The top of a 1300 x 580 mm cabinet, wiped daily and made 12 times a year, carries conveyor, guard and operator post, and 1.5 mm panels within that outline cover its edges up to the top face; from the cabinet's front left corner, x right and y back, M6 countersunk bolts hold it to 40 mm rails at x 513.5/1193.5, y 21.5/558.5 and x 21.5/428.5/1278.5, y 290, and tower posts fill x<448.5, y>538.5. Screws come from above, M6 at x 470/490/1070/1090, y 198/422 (500 N a pair), x 215/315, y 262/358, (60,310), (40,34), (292,34), (552,34), (571,125) and (571,500), and M8 at (1249,554) and (1109,544). From below pass M8 screws at x 383/828, y 185/410 and four M6 at 45° on a 64 mm circle round a 32 mm cable way at (650,475), while 16 mm glands sit at (648,192) and (676,192) and a 22 mm valve at (963,110).

Most of what stands here is screwed down from above, over a closed cabinet where nuts are hard to reach. The deck is therefore thick enough to hold threads: 10 mm 304 plate gives M6 ten turns and M8 eight.

The rails leave a free span of 497 mm. Two pairs of the conveyor's screws share it, with 500 N at y 198 and 500 N at y 422. If only a 100 mm strip carried both, the front rail would take 500 × (340.5 + 116.5) / 497 = 460 N and the stress at y 198 would be 460 × 156.5 / 1667 = 43 MPa, so no extra beam is needed.

The outline is laser-cut, then threads and countersinks are drilled. The frame bolts sink into the plate and leave the top flat for wiping. The outer edge is 1.5 mm inside the cabinet's outline, so side panels can cover it. The rear left corner is cut away with 0.5 mm of room to the tower posts.

The model, in build123d:

```python
"""Deck."""

import math
from build123d import *

TUBE = 40
PANEL = 1.5
CAB_L = 1300
CAB_D = 580
DECK_T = 10
TOWER_W = 450
TOWER_BACK = 880
INSET = PANEL + TUBE / 2
LEG_X = (INSET, TOWER_W - INSET, CAB_L - INSET)
LEG_Y = (INSET, CAB_D - INSET, TOWER_BACK - INSET)
LONG_RAIL_X = (LEG_X[1] + LEG_X[2]) / 2
CROSS_RAIL_Y = CAB_D / 2
LONG_RAIL_HOLE = 340  # from the rail's middle
DECK_SCREWS = [(LONG_RAIL_X + s * LONG_RAIL_HOLE, y) for s in (-1, 1) for y in LEG_Y[:2]] + [(x, CROSS_RAIL_Y) for x in LEG_X]
DECK_GLANDS = [(648, 192), (676, 192)]
AIR_COCK = (963, 110)
POST_WAY = (32, 32)
BUTTON_HOLE, GLAND_HOLE = 22.3, 16.2  # IEC 60947-5-1 mounting hole; M16 gland
GUARD_T = 8
GUARD_X = (-340, 605)
BRACKET_HOLE = 26
FRONT_BRACKETS, SIDE_BRACKETS = (40, 292, 552), (125, 500)
POST_AT = (650, 475)
POST_PCD = 64
BELT_Y = 310
BEAM_W = 156
SUPPORT_X = (480, 1080)
SUPPORT_W = 40
SUPPORT_HOLE = 34
STATION_X = (383, 828)
UPRIGHT_Y = (185, 410)
STOP_FEET = [(x, BELT_Y + s * 48) for x in (215, 315) for s in (-1, 1)] + [(60, BELT_Y)]
TABLE_AT, TABLE_TURN = (1155, 893), 4
TIE_W = 180
TIE_L = 75
STAND = 270
BRACKET_FEET = [(x, GUARD_T + BRACKET_HOLE) for x in FRONT_BRACKETS] + [(GUARD_X[1] - GUARD_T - BRACKET_HOLE, y) for y in SIDE_BRACKETS]
SUPPORT_SCREW_X = [x + s * SUPPORT_W / 4 for x in SUPPORT_X for s in (-1, 1)]
SUPPORT_FEET = [(x, BELT_Y + s * (BEAM_W / 2 + SUPPORT_HOLE)) for x in SUPPORT_SCREW_X for s in (-1, 1)]
UPRIGHTS = [(x, y) for x in STATION_X for y in UPRIGHT_Y]
TABLE = Pos(*TABLE_AT) * Rot(Z=TABLE_TURN)
TIE_HOLES = [(s * (TIE_W / 2 - 20), 20 - STAND - TUBE / 2 - TIE_L) for s in (-1, 1)]
TIE_FEET = [tuple((TABLE * Pos(*hole)).position)[:2] for hole in TIE_HOLES]
CLEAR = {3: 3.4, 4: 4.5, 5: 5.5, 6: 6.6, 8: 9, 10: 11, 12: 13.5}
PZ = (0, 0, 1)
DOWN = (Align.CENTER, Align.CENTER, Align.MAX)
CUT = Mode.SUBTRACT


def facing(way, points):
    """Places at the points, with +z along way: the mouths of holes, and the screws in them."""
    return [Location(Plane(p, z_dir=way)) for p in points]


def level(z, points):
    return [(x, y, z) for x, y in points]


def polar(r, angle):
    return r * math.cos(math.radians(angle)), r * math.sin(math.radians(angle))


def ring(pcd, count, start=0, x=0, y=0):
    return [(x + u, y + v) for u, v in (polar(pcd / 2, start + 360 * i / count) for i in range(count))]


def drill(way, points, d, depth):
    with Locations(*facing(way, points)):
        Cylinder(d / 2, depth, align=DOWN, mode=CUT)


def sink(way, points, d, depth):
    """A clearance hole with the countersink of an ISO 10642 head."""
    drill(way, points, CLEAR[d], depth)
    with Locations(*facing(way, points)):
        Cone(d / 2, 1.12 * d + 0.1, 0.62 * d + 0.1, align=DOWN, mode=CUT)


def outline(*corners):
    """A face through corners (x, y), or (x, y, radius) where they are rounded."""
    face = Face(Wire.make_polygon([c[:2] for c in corners]))
    face = face if face.normal_at().Z > 0 else Face(Wire.make_polygon([c[:2] for c in corners[::-1]]))
    for x, y, r in (c for c in corners if len(c) == 3 and c[2]):
        face = face.fillet_2d(r, [face.vertices().sort_by_distance((x, y, 0))[0]])
    return face


x, y = TOWER_W - PANEL + 0.5, LEG_Y[1] - TUBE / 2 - 0.5
with BuildPart() as deck:
    extrude(outline((PANEL, PANEL), (CAB_L - PANEL, PANEL), (CAB_L - PANEL, CAB_D - PANEL), (x, CAB_D - PANEL), (x, y), (PANEL, y)), DECK_T)
    sink(PZ, level(DECK_T, DECK_SCREWS), 6, DECK_T)
    drill(PZ, level(DECK_T, BRACKET_FEET + SUPPORT_FEET + STOP_FEET), 6, DECK_T)
    drill(PZ, level(DECK_T, TIE_FEET), 8, DECK_T)
    drill(PZ, level(DECK_T, UPRIGHTS), CLEAR[8], DECK_T)
    drill(PZ, level(DECK_T, ring(POST_PCD, 4, 45, *POST_AT)), CLEAR[6], DECK_T)
    drill(PZ, level(DECK_T, [POST_AT]), POST_WAY[0], DECK_T)
    drill(PZ, level(DECK_T, DECK_GLANDS), GLAND_HOLE, DECK_T)
    drill(PZ, level(DECK_T, [AIR_COCK]), BUTTON_HOLE, DECK_T)

result = deck.part
```
